- End plate of a handheld meter; it carries everything that plugs in.
- Datum: the ports' axes on y = 0, y toward the meter's back; x from the centre line; z = 0 the plate's inner face, outward positive. In mm.
- Case halves: grooves for a 2 thick rim, 60.2 long, bottoms at y = -14.2 and 12.9. Over the last 2.8 their inner side tapers by 0.6. The opening outside is 57 x 23.1.
- Measuring port (x = -8) and laser (x = 8): M8 shanks with nuts. The measuring port's flange has flats 11.5 apart and must not turn; plugs push it with 50 N.
- Board: 1.6 thick, y = -9.3 to -7.7, edge at z = -0.3.
- Barrel jack: nose 9 x 11, centre (21.5, -2.2). Micro-B socket: centre (-21, -6.4); its plug's grip needs 11.5 x 9.
- 20,000 a year.

I mould this plate in ABS. Its long edges copy the grooves' taper, so closing the case wedges it tight without screws. Inside the opening it thickens from 2 to 3 mm.

That thickness carries the push. If only the 19 mm strip between the micro-B well and the laser's hole works, less the port's 8.2 mm hole, then 50 x 26.7 / 4 = 334 N·mm over 16.4 mm³ gives 20 MPa, about half of ABS's yield.

Two raised keys, 11.7 mm apart, hold the port's flats while its nut is tightened. The micro-B plug is short, so its grip sinks into a well that leaves a 1.1 mm wall. Two small forks reach 2.8 mm inward and hold the board's edge in a 1.8 mm gap, so plate and board can be soldered and handled as one.

The model, in CadQuery:

```python
"""Port plate. The ports' axes lie on y = 0, the face is toward -y."""

import cadquery as cq

WALL, PLAY = 2, 0.2
SPLIT = -1.5
BACK = -16.4
INNER = {1: 12.7, -1: BACK + WALL}  # floors of the front and rear half
RIB = 1.2
BOARD_Z = 7.8
BOARD_T = 1.6
PLATE_W = 60
PLATE_T = 3
HATCH_W = 57
HATCH_RIM = 2
PLATE_RIM, GROOVE_H, WEDGE, SOCKET_WALL, FORK = 2, 2.8, 0.6, 1.1, (2.2, 2.8)
METER_X, LASER_X, POWER_X, USB_X = -8, 8, 21.5, -21
JACK = (9, 11, 0.3)  # nose of the jack for a 5.5 x 2.1 barrel plug, IEC 60130-10; it fills its opening
USB_WELL, USB_HOLE, USB_AXIS = (11.5, 9, 1.5), (8.4, 3.4, 0.5), 1.3  # for a USB micro-B plug; axis above the board
THREAD_D = 8
FLANGE_T = 1.2
FLANGE_AF = 11.5


def rounded(size, at, z0, z1, grow=0):
    """A block from z0 to z1 of a width, height and corner radius, grown all round."""
    return (
        cq.Workplane(origin=(*at, z0))
        .box(size[0] + 2 * grow, size[1] + 2 * grow, z1 - z0, centered=(True, True, False))
        .edges("|Z")
        .fillet(size[2] + grow)
    )


def plate_rim(width):
    """The port plate's rim: its long edges taper, and wedge in grooves of the same section as the case is screwed shut."""
    front, back = SPLIT - INNER[1], SPLIT - INNER[-1]
    return (
        cq.Workplane("YZ")
        .polyline([(front, WEDGE), (front + GROOVE_H, 0), (back - GROOVE_H, 0), (back, WEDGE), (back, PLATE_RIM), (front, PLATE_RIM)])
        .close()
        .extrude(width / 2, both=True)
    )


middle, span, board = (0, SPLIT - (INNER[1] + INNER[-1]) / 2), INNER[1] - INNER[-1] - 2 * PLAY, SPLIT - BOARD_Z + BOARD_T
power, usb = (POWER_X, board + JACK[1] / 2), (USB_X, board + USB_AXIS)

threads = cq.Workplane().pushPoints([(METER_X, 0), (LASER_X, 0)]).circle((THREAD_D + PLAY) / 2).extrude(PLATE_T)

# keys for the receptacle's flats
keys = (
    cq.Workplane(origin=(METER_X, 0, PLATE_T))
    .rarray(1, FLANGE_AF + PLAY + WALL, 1, 2)
    .rect(THREAD_D, WALL)
    .extrude(FLANGE_T)
)

# forks over the board's edge
forks = (
    cq.Workplane(origin=(0, board - BOARD_T / 2, 0))
    .rarray(PLATE_W - FORK[0], BOARD_T + PLAY + RIB, 2, 2)
    .rect(FORK[0], RIB)
    .extrude(-FORK[1])
)

plate = (
    plate_rim(PLATE_W)
    .intersect(rounded((PLATE_W, span, 1), middle, 0, PLATE_RIM))
    .union(rounded((HATCH_W - 4 * PLAY, span - 2 * HATCH_RIM, 1), middle, PLATE_RIM, PLATE_T))
    .cut(threads)
    .cut(rounded(JACK, power, 0, PLATE_T, PLAY))
    .cut(rounded(USB_HOLE, usb, 0, PLATE_T))
    .cut(rounded(USB_WELL, usb, SOCKET_WALL, PLATE_T))
    .union(keys)
    .union(forks)
)

result = plate
```
